This cover closes the two-stage gear case at the end of a robot vacuum's brush roller, keeps dust out and holds two gears in place; 500,000 are needed a year. Seen from outside, with the roller axis as origin, x forward, y up and depth from the case's rim, the intermediate gear turns on a 3 mm pin at (12.8, 11.5) that stands 3.2 mm out of the rim and takes up to about 16 N sideways; its 34.7 mm wheel fills depths of 0.6 to 4.9 mm; and the output gear on the roller axis offers a flat ring, 7 to 11.4 mm across, 5.6 mm deep, which must not move outward. The motor's pinion is at (28.2, 25.4), 2.9 mm screws pass at (-13, 16.5) and (37, 4.5), a 2.2 mm screw holds at (12.5, 37.1), and the next wall stands 7.2 mm outside the rim.

The awkward task is holding the output gear. The intermediate wheel is 17.4 mm in radius and its pin 17.2 mm from the roller axis, so it passes right over that axis and blocks a central stop.

A 3 mm peg therefore reaches in 4 mm to the far side of the roller axis, 21.2 mm from the pin. It clears the turning wheel by about 2.3 mm and ends 5.4 mm deep, 0.2 mm from the gear's ring.

The rest is a flat ABS plate, 1.6 mm thick, that follows the case and its three screw ears. Injection moulding gives plate, peg and pin seat together.

The pin needs more depth than the plate has, so a 6.4 mm boss stands 2.9 mm outside it. Its blind 3.04 mm bore is 3.5 mm deep, which supports the pin's end and shuts it in with 0.3 mm to spare. The boss ends 4.5 mm outside the rim, well short of the next wall.

CAD program (build123d, mm):

```python
"""Roller lid. X points forward, Y up and Z outward; the roller's axis is at (0, 17.5) and the case's rim at Z = 90.8."""

import math
from build123d import *

DRAFT = 0.6  # degrees, on every moulded wall over 3 mm high but the pin's bore, which is straight
BIG_CLEAR = 3.2
SMALL_CLEAR = 2.4


def polar(r, angle, about=(0, 0)):
    return about[0] + r * math.cos(math.radians(angle)), about[1] + r * math.sin(math.radians(angle))


def bearing(a, b):
    return math.degrees(math.atan2(b[1] - a[1], b[0] - a[0]))


def centres(stage):
    return (stage[0] + stage[1]) * stage[2] / 2


ROLLER_AT = (0, 17.5)
ROLLER_1, ROLLER_2 = (10, 42, 0.8), (17, 26, 0.8)
ROLLER_WAY = 42
IDLER_AT = polar(centres(ROLLER_2), ROLLER_WAY, ROLLER_AT)
ROLLER_MOTOR_AT = polar(centres(ROLLER_1), ROLLER_WAY, IDLER_AT)
DRIVE_W = (78, 79.8, 90.8, 92.4)
DRIVE_EARS, DRIVE_BOSS = [(-13, 34), (37, 22)], (12.5, 54.6)


def disc(d, *at):
    with BuildSketch() as s:
        with Locations(*(at or [(0, 0)])):
            Circle(d / 2)
    return s.sketch


def hull(*circles):
    """The outline that a band takes round circles (centre, radius)."""
    outermost = [max(circles, key=lambda c: c[0][0] * math.cos(t) + c[0][1] * math.sin(t) + c[1]) for t in (k * math.pi / 720 for k in range(1440))]
    ring = [c for c, before in zip(outermost, outermost[-1:] + outermost) if c is not before]
    pairs = list(zip(ring, ring[1:] + ring[:1]))
    normals = [bearing(a[0], b[0]) - math.degrees(math.acos((a[1] - b[1]) / math.dist(a[0], b[0]))) for a, b in pairs]
    with BuildSketch() as s:
        with BuildLine():
            for (a, b), now, then in zip(pairs, normals, normals[1:] + normals[:1]):
                Line(polar(a[1], now, a[0]), polar(b[1], now, b[0]))
                ThreePointArc(*(polar(b[1], now + f * ((then - now) % 360), b[0]) for f in (0, 0.5, 1)))
        make_face()
    return s.sketch


def prism(sketch, start, end, draft=DRAFT, on=Plane.XY):
    """The sketch, true to size at start, drawn out to end and narrowing by the draft."""
    base, solids = on.offset(start), []
    for face in sketch.faces():
        solid = Solid.extrude(base * face, on.z_dir * (end - start))
        if draft and (abs(end - start) > 3.001 or draft != DRAFT):
            walls = [f for f in solid.faces() if abs(f.normal_at().dot(on.z_dir)) < 0.01]
            solid = solid.draft(walls, base, draft if end > start else -draft)
        solids.append(solid)
    return Part(Compound(solids).wrapped)


def pad(sketch, start, end, draft=DRAFT, on=Plane.XY):
    add(prism(sketch, start, end, draft, on))


def pocket(sketch, start, end, draft=DRAFT, on=Plane.XY):
    add(prism(sketch, start, end, draft, on), mode=Mode.SUBTRACT)


def holes(d, at, start, end, on=Plane.XY):
    pocket(disc(d, *at), start, end, 0, on)


def drive_outline(r):
    """Round the tips of the two large gears and the heads of the motor's screws, r beyond them."""
    return hull((ROLLER_AT, 11.2 + r), (IDLER_AT, 17.4 + r), (ROLLER_MOTOR_AT, 10.6 + r))


def drive_flange():
    return drive_outline(2.3) + [hull((at, 4), (IDLER_AT, 9)) for at in (*DRIVE_EARS, DRIVE_BOSS)]


_, floor, rim, top = DRIVE_W
with BuildPart() as p:
    pad(drive_flange(), rim, top)
    pad(disc(6.4, IDLER_AT), top, top + 2.9)
    pad(disc(3, polar(4, ROLLER_WAY + 180, ROLLER_AT)), rim, floor + 5.6)  # keeps the output gear in its bush
    holes(3.04, [IDLER_AT], rim, top + 1.9)
    holes(BIG_CLEAR, DRIVE_EARS, rim, top)
    holes(SMALL_CLEAR, [DRIVE_BOSS], rim, top)

result = p.part
```
